- Job: roll between a sun gear and a fixed ring gear, and push a carrier pin round.
- Datum: the axis and the lower face (z = 0).
- Sun gear: 25 teeth. Ring gear: 65 teeth. Both are module 4, 25 degrees, at 92.5 mm centre distance, cut for a planet with +0.25 profile shift and 0.3 mm of backlash. The ring gear is slid over the planet from above.
- Bearing: two rows of rollers without an outer race, running on a 52 mm circle, from z = 2.55 to 14.55 and 19.45 to 31.45. Its inner ring is 34 mm wide.
- The bearing carries a snap ring at z = 17, 1.5 mm thick and 53.2 mm across when seated, which must locate the planet. It can enter 0.65 mm off centre.
- Shock load: 10.8 kN from each gear, 21.6 kN on the bearing. Direction reverses.
- Oil bath, up to 90 °C.
- 12,000 pieces a year.

The two gears leave room for (65 − 25) / 2 = 20 teeth, with tips at 90 mm. The rollers run directly on the bore, so one piece must have hard teeth and a hard track: 16MnCr5, forged as a ring, hobbed and carburised. Bore and faces are ground afterwards.

Between the 72 mm root circle and the 52 mm bore, the rim is 10 mm thick, or 9.4 mm at the snap ring's groove. That groove is 53.2 mm across and 1.6 mm wide, at mid-width.

Each mouth of the bore opens to 55 mm. It catches the snap ring with 0.25 mm to spare, even 0.65 mm off centre, and squeezes it closed as it enters. 

The width is 34 mm, the same as the inner ring. The tooth ends are bevelled and rounded, which helps the ring gear to slide on. The tip land is 1.36 mm, so a 0.6 mm case does not harden the tips right through.

The model, in CadQuery:

```python
"""Planet."""

from math import acos, cos, degrees, pi, radians, sin, tan
import cadquery as cq

PLANET = {"module": 4, "teeth": 20, "pressure_angle": 25, "shift": 0.25, "backlash": 0.3}
DEDENDUM, ROOT_ROUND = 1.25, 0.25  # in modules
PLANET_D, PLANET_BORE, BORE_CHAMFER, BEVEL_D, BEVEL_R = 90, 52, 1.5, 82, 2.5
PLANET_W, BEVEL_DEPTH, BORE_LEAD = 34, 2.5, 2.5
BORE_RING = {"groove": 53.2, "groove_w": 1.6, "t": 1.5, "band": 2.3, "gap": 6}  # snap ring SB 52


def polar(r, angle):
    return r * cos(radians(angle)), r * sin(radians(angle))


def half_tooth(r, module, teeth, pressure_angle, shift, backlash):
    """Degrees from the middle of a tooth to its involute flank at radius r."""
    a = radians(pressure_angle)
    b = acos(module * teeth / 2 * cos(a) / r)
    return degrees((pi / 2 + 2 * shift * tan(a) - backlash / module) / teeth + tan(a) - a - tan(b) + b)


def toothed(gear, tip_d, turn=0):
    """The outline of a spur gear with rounded roots; one tooth points along turn."""
    pitch = 360 / gear["teeth"]
    root = gear["module"] * (gear["teeth"] / 2 + gear["shift"] - DEDENDUM)
    foot, tip = root + ROOT_ROUND * gear["module"], tip_d / 2
    flank = [(r, half_tooth(r, **gear)) for r in (foot + (tip - foot) * k / 5 for k in range(6))]
    outline = cq.Workplane("XY").moveTo(*polar(foot, turn - flank[0][1]))
    for at in (turn + k * pitch for k in range(gear["teeth"])):
        rise = [polar(r, at - half) for r, half in flank]
        fall = [polar(r, at + half) for r, half in reversed(flank)]
        outline = (
            outline.spline(rise[1:], includeCurrent=True)
            .threePointArc(polar(tip, at), fall[0])
            .spline(fall[1:], includeCurrent=True)
            .threePointArc(polar(root, at + pitch / 2), polar(foot, at + pitch - flank[0][1]))
        )
    return outline.close()


teeth = toothed(PLANET, PLANET_D).extrude(PLANET_W)

side = [(PLANET_BORE / 2, BORE_LEAD), (PLANET_BORE / 2 + BORE_CHAMFER, 0), (BEVEL_D / 2, 0), (PLANET_D / 2, BEVEL_DEPTH)]
section = (
    cq.Sketch()
    .polygon([*side, *[(r, PLANET_W - z) for r, z in reversed(side)], side[0]])
    .vertices(">X")
    .fillet(BEVEL_R)
    .reset()
)
groove = cq.Workplane("XY", origin=(0, 0, PLANET_W / 2)).cylinder(BORE_RING["groove_w"], BORE_RING["groove"] / 2)

planet = (
    cq.Workplane("XZ")
    .placeSketch(section)
    .revolve(360, (0, 0, 0), (0, 1, 0))
    .cut(groove)
    .intersect(teeth)
)

result = planet
```
